A sprue gripper's jaws pivot between two plates that hang from its cylinder body, one at the front and one at the back. Measured from the body's centre line and down from the ledge under which a plate sits: M3 screws fix it to the body at ±9 and 6 down, and three posts 5 mm thick are screwed to it with M3, one at 0 and 45 down, the jaw pivots at ±7 and 57 down. Users may add a nipper or suction cup on M3 screws at ±15, 20 and 34 down. The jaws' gripping faces begin 74 down and must stay free. At 7 bar each pivot pushes outward on the plate with 370 N. One machine takes two, so 800 a year.

The large forces lie in the plate's own plane, so thin flat sheet is enough: 2 mm DC01, laser-cut complete with its holes and nickel plated. No bending, drilling or tapping is needed.

The worst place is a pivot's screw hole, with 370 / (3 × 2) = 62 MPa of bearing pressure. The posts' faces clamped against the sheet take part of that by friction.

The plate is 42 mm wide, which leaves 4.4 mm of metal outside the accessory holes. From 47 mm down it tapers to 22 mm and ends at 68, so it surrounds the pivots but stops 6 mm short of the gripping faces. Its top edge lies 0.2 mm under the body's ledge, which is room for fitting and no stop: a plate that slips straight up meets its two screws first, after 0.1 mm. The grip pulls it down, away from the ledge, with half the piston's 220 N at 7 bar. The two screws carry that too, with 110 / (2 × 3 × 2) = 9 MPa in their holes. All holes are 3.2 mm and the outline is symmetrical, so one piece serves front and back.

The model, in FreeCAD:

```python
"""Side plate. x and y run from the body's centre line and z upward, with the body's ledge at z = -283."""

import FreeCAD as App
import Part
from FreeCAD import Vector

Y = Vector(0, 1, 0)
SIDES = (-1, 1)
SHEET = 2

GRIP_END = -283
FORK_Y = 12
SIDE_X, SIDE_KNEE, SIDE_END, SIDE_TIP = 21, -330, -351, 11
JAW_PIVOT = (7, -340)
POST_Z = -328
SIDE_SCREWS = [(s * 9, -289) for s in SIDES]
SIDE_POSTS = [(0, POST_Z), *[(s * JAW_PIVOT[0], JAW_PIVOT[1]) for s in SIDES]]


def plain(at, along, d, depth):
    return Part.makeCylinder(d / 2, depth, at, along)


def shape(y, points, thickness):
    """A polygon plate with rounded corners; the third number on a point is that corner's radius."""
    corners = [Vector(x, y, z) for x, z, r in points]
    solid = Part.Face(Part.makePolygon(corners + corners[:1])).extrude(Y * thickness)
    for x, z, r in points:
        middle = Vector(x, y + thickness / 2, z)
        edges = [e for e in solid.Edges if e.CenterOfMass.distanceToPoint(middle) < 0.001]
        solid = solid.makeFillet(r, edges)
    return solid


def both_sides(half):
    """An outline from its right half."""
    return half + [(-p[0], *p[1:]) for p in half[::-1] if p[0]]


half = [(SIDE_X, GRIP_END - 0.2, 2), (SIDE_X, SIDE_KNEE, 10), (SIDE_TIP, SIDE_END, 5)]
plate = shape(FORK_Y, both_sides(half), SHEET)
holes = [plain(Vector(x, FORK_Y, z), Y, 3.2, SHEET) for x, z in SIDE_SCREWS + SIDE_POSTS]
holes += [plain(Vector(s * 15, FORK_Y, z), Y, 3.2, SHEET) for s in SIDES for z in (-303, -317)]  # for a nipper or a suction cup

result = plate.cut(holes)
Part.show(result)
```
